Fitters need to reach the 400 V terminals of a fan drive, and this part closes their box to IP54 and continues the earthed metal housing as a screen. On the housing's flat seat, with the fan's axis as origin and y toward the cable entries, the window has corners at (±60, 24), (±60, 61) and (±48, 73) mm and is ringed by a foam gasket 4 mm wide and 2 mm thick, to be squeezed by about a third; M4 threads stand at (±41.5, 14) and (±58.5, 79.5) for 10 mm screws with heads 8 mm across and 3.1 mm high; a raised wall bounds the seat at y = 7.7 mm, stepping to 11.7 mm beyond x = ±54, and the entries' face is at y = 84 mm. The seat's sides are at x = ±72 mm up to y = 66 mm, then slant in to x = ±63.5 mm at y = 74.5 mm and run straight on to the entries' face. A 77 x 46 mm warning label, 0.2 mm thick, goes on the outside, centred at y = 56 mm; 3,000 covers are made a year.

Screening and earthing call for metal that touches the housing, so the cover is die-cast A380 and seats directly on it outside the gasket. The gasket lies in a recess 1.35 mm deep, which squeezes its 2 mm by 32.5% however hard the screws are driven.

The plate is 137 mm wide at its base and 5.5 mm high, and its lower edge steps round the housing's raised wall. Over the window it is hollowed by 3 mm, leaving a 2.5 mm roof, which saves metal and avoids a thick section in the casting.

The four screws sit in bays that open to the edge. Their floors are 3 mm thick, so 7 mm of each screw reaches the housing. The holes are cast at 4.5 mm.

Ribs 0.6 mm high run outside the label's field. They stand above the label, so it does not rub when the cover is laid face down, and the screw heads end level with them. Outer walls have 3° of draft and the bays 8°. The ribs have 8° as well, since upright sides would drag in the die; this narrows them from 2 mm at the root to 1.8 mm at the crest. The casting is used as cast, after tumbling.

CAD program (FreeCAD, mm):

```python
"""Terminal cover."""

import math

import FreeCAD as App
import Part
from FreeCAD import Vector

FIN_T = 2
FIN_PITCH = 11.5
FIN = [(k + 0.5) * FIN_PITCH for k in range(6)]
GLAND_FACE = 84
WINDOW = [(60, 24), (60, 61), (48, 73)]
COVER = [(45, 9.5), (51, 14.5), (68, 14.5), (68, 69), (63, 74.5), (63, GLAND_FACE)]
COVER_H = 5.5
COVER_SEAT = 3
COVER_RIB = 0.6
GASKET_GAP = 1.35
GASKET_W = 4
COVER_RIBS = [  # paths of corners (x, y, radius); those from x = -1 overlap their mirror images
    [(-1, FIN[1], 0), (34, FIN[1], 0)],
    [(49, FIN[1], 0), (66, FIN[1], 0)],
    [(-1, FIN[2], 0), (66, FIN[2], 0)],
    [(66, FIN[3], 0), (48, FIN[3], 20), (42, FIN[3] + 2, 0)],
    [(66, FIN[4], 0), (49, FIN[4], 15), (43, FIN[4] + 4, 0)],
    [(66, FIN[5], 0), (50, FIN[5], 6), (50, 81, 0)],
]
LABEL_Y = 56


def both(points):
    """Points on the right, and their mirror images on the left."""
    return [*points, *((-x, y) for x, y in reversed(points))]


COVER_SCREWS = both([(41.5, 14), (58.5, 79.5)])


def shifted(corners, distance, closed=True):
    """Corners (x, y, radius) of a path moved to its right; sharp corners stay sharp."""
    points = [Vector(x, y, 0) for x, y, radius in corners]
    leaving = [(b - a).normalize() for a, b in zip(points, points[1:] + points[:1])]
    arriving = leaving[-1:] + leaving[:-1]
    if not closed:
        arriving[0] = leaving[0]
        leaving[-1] = arriving[-1]
    moved = []
    for (x, y, radius), u, v in zip(corners, arriving, leaving):
        k = distance / (1 + u.dot(v))
        if radius:
            radius += distance if u.cross(v).z > 0 else -distance
        moved.append((x + k * (u.y + v.y), y - k * (u.x + v.x), radius))
    return moved


def rounded(corners, z):
    """A closed wire at height z around corners (x, y, radius)."""
    points = [Vector(x, y, z) for x, y, radius in corners]
    bends = []
    for i, (x, y, radius) in enumerate(corners):
        p = points[i]
        back = (points[i - 1] - p).normalize()
        ahead = (points[(i + 1) % len(points)] - p).normalize()
        half = back.getAngle(ahead) / 2
        reach = radius / math.tan(half)
        middle = p + (back + ahead).normalize() * (radius / math.sin(half) - radius)
        bends.append((radius, p + back * reach, middle, p + ahead * reach))
    edges = []
    for (radius, start, middle, end), following in zip(bends, bends[1:] + bends[:1]):
        if radius:
            edges.append(Part.Arc(start, middle, end).toShape())
        edges.append(Part.LineSegment(end, following[1]).toShape())
    return Part.Wire(edges)


def outline(half, radius, grow=0):
    """A symmetric outline with round corners, from its right half."""
    sharp = shifted([(x, y, 0) for x, y in both(half)], grow)
    return [(x, y, radius) for x, y, _ in sharp]


def drafted(corners, start, end, draft):
    """The outline at height start, growing by the draft on its way to height end."""
    grow = abs(end - start) * math.tan(math.radians(draft))
    return Part.makeLoft([rounded(corners, start), rounded(shifted(corners, grow), end)], True, True)


def cover_rib(path):
    """A rib on top of the cover, centred on its path and narrowing to its crest."""
    right = shifted(path, FIN_T / 2, closed=False)
    left = shifted(path, -FIN_T / 2, closed=False)
    return drafted(right + left[::-1], COVER_H, COVER_H + COVER_RIB, -8)


def screw_bay():
    """A drafted slot from the screw at the origin towards +x."""
    length = 8
    top = COVER_H + 1
    wires = []
    for z in (COVER_SEAT, top):
        r = 5 + (z - COVER_SEAT) * math.tan(math.radians(8))
        wires.append(Part.Wire([
            Part.Arc(Vector(0, r, z), Vector(-r, 0, z), Vector(0, -r, z)).toShape(),
            Part.LineSegment(Vector(0, -r, z), Vector(length, -r, z)).toShape(),
            Part.Arc(Vector(length, -r, z), Vector(length + r, 0, z), Vector(length, r, z)).toShape(),
            Part.LineSegment(Vector(length, r, z), Vector(0, r, z)).toShape(),
        ]))
    return Part.makeLoft(wires, True, True)


def cover_outside():
    cover = drafted(outline(COVER, 3), COVER_H, 0, 3)
    cover = cover.makeFillet(1, [e for e in cover.Edges if e.CenterOfMass.z > COVER_H - 0.01])
    ribs = [cover_rib(path) for path in COVER_RIBS]
    ribs += [rib.mirror(Vector(0, 0, 0), Vector(1, 0, 0)) for rib in ribs]
    cover = cover.multiFuse(ribs).removeSplitter()
    for x, y in COVER_SCREWS:  # the heads sit in bays that open to the edge
        angle = -90 if y < LABEL_Y else 45 if x > 0 else 135
        bay = screw_bay()
        bay.Placement = App.Placement(Vector(x, y, 0), App.Rotation(Vector(0, 0, 1), angle))
        cover = cover.cut(bay)
    return cover


def cover_room():
    gasket = drafted(outline(WINDOW, 4 + GASKET_W, GASKET_W + 0.2), GASKET_GAP, 0, 8)
    window = drafted(outline(WINDOW, 4, -0.5), COVER_H - 2.5, 0, 8)
    r = 4.5 / 2
    foot = r + COVER_SEAT * math.tan(math.radians(5))
    holes = [Part.makeCone(foot, r, COVER_SEAT, Vector(x, y, 0)) for x, y in COVER_SCREWS]
    return gasket.multiFuse([window, *holes]).removeSplitter()


result = cover_outside().cut(cover_room()).removeSplitter()
Part.show(result)
```
